This panel closes the bottom of a travelling trunk and carries 45 kg of packed clothes. The four walls are set round it from the sides and glued, so that it fills a seat of 802 x 496 mm, 9 mm high, cut into their lower inside edges, and it must end flush with their bottom edge. Measured from the panel's centre, four rollers are fixed underneath by 4 mm rivets at x = ±353 and ±375 mm, y = ±183 mm; each rivet is closed on the inside over a washer 12 mm across and 1 mm thick. With luggage stacked on the trunk, each roller presses up with about 434 N at x = ±395 mm, beside the end wall. Nothing may stand above the inner face, where paper lining and clothes lie. The trunk is kept dry inside, and 200 panels are needed a year.

The seat fixes the outline and the thickness, so the choice is the material. I take 9 mm plywood: it keeps its size in both directions, so the glued seat is not forced open as a solid board would force it.

With 450 N spread over the 486 mm between the long walls, the stress is 450 x 486/8 / (802 x 9²/6) = 2.5 MPa, which is low. Glue round the edge holds this load at 450 / (2,596 x 9) = 0.02 MPa, and the rollers press beside the walls, where they hardly bend the panel.

The eight rivet holes are 4.2 mm. Each has a sink on the inner face, 13 mm across and 3 mm deep, that takes the washer and the closed end of the rivet. That leaves 6 mm of plywood under the washer. The outline, holes and sinks are all cut on the router from one sheet.

The model, in FreeCAD:

```python
"""Floor, drawn upside down: the inner face, with the sinks, is at z = -9 and the outer face at z = 0."""

import FreeCAD as App
import Part
from FreeCAD import Vector

LENGTH, DEPTH = 810, 504
PLY = 9
REBATE = 5  # depth of the corner joints
PIN_D = 4
BURRS = {4: (4.3, 12, 1), 6: (6.4, 18, 1.6)}  # by rivet: bore, outside and thickness of the ISO 7093 washer that it is peened over
BURR_SINK = 3  # burr and rivet end lie flush under the lining
PLAY = 0.2
INSIDE_X, INSIDE_Y = LENGTH / 2 - PLY, DEPTH / 2 - PLY
ROLLER_X = 395
ROLLER_Y = 183
ROLLER_RIVETS = [(-20, 0), (-42, 0)]

FLOOR_HOLES = [(s * (ROLLER_X + u), t * ROLLER_Y) for s in (-1, 1) for t in (-1, 1) for u, _ in ROLLER_RIVETS]

result = Part.makeBox(
    2 * (INSIDE_X + REBATE),
    2 * (INSIDE_Y + REBATE),
    PLY,
    Vector(-INSIDE_X - REBATE, -INSIDE_Y - REBATE, -PLY),
)
for x, y in FLOOR_HOLES:
    bore = Part.makeCylinder((PIN_D + PLAY) / 2, PLY + 2, Vector(x, y, -PLY - 1))
    sink = Part.makeCylinder((BURRS[PIN_D][1] + 1) / 2, BURR_SINK + 1, Vector(x, y, -PLY - 1))
    result = result.cut(bore).cut(sink)

Part.show(result)
```
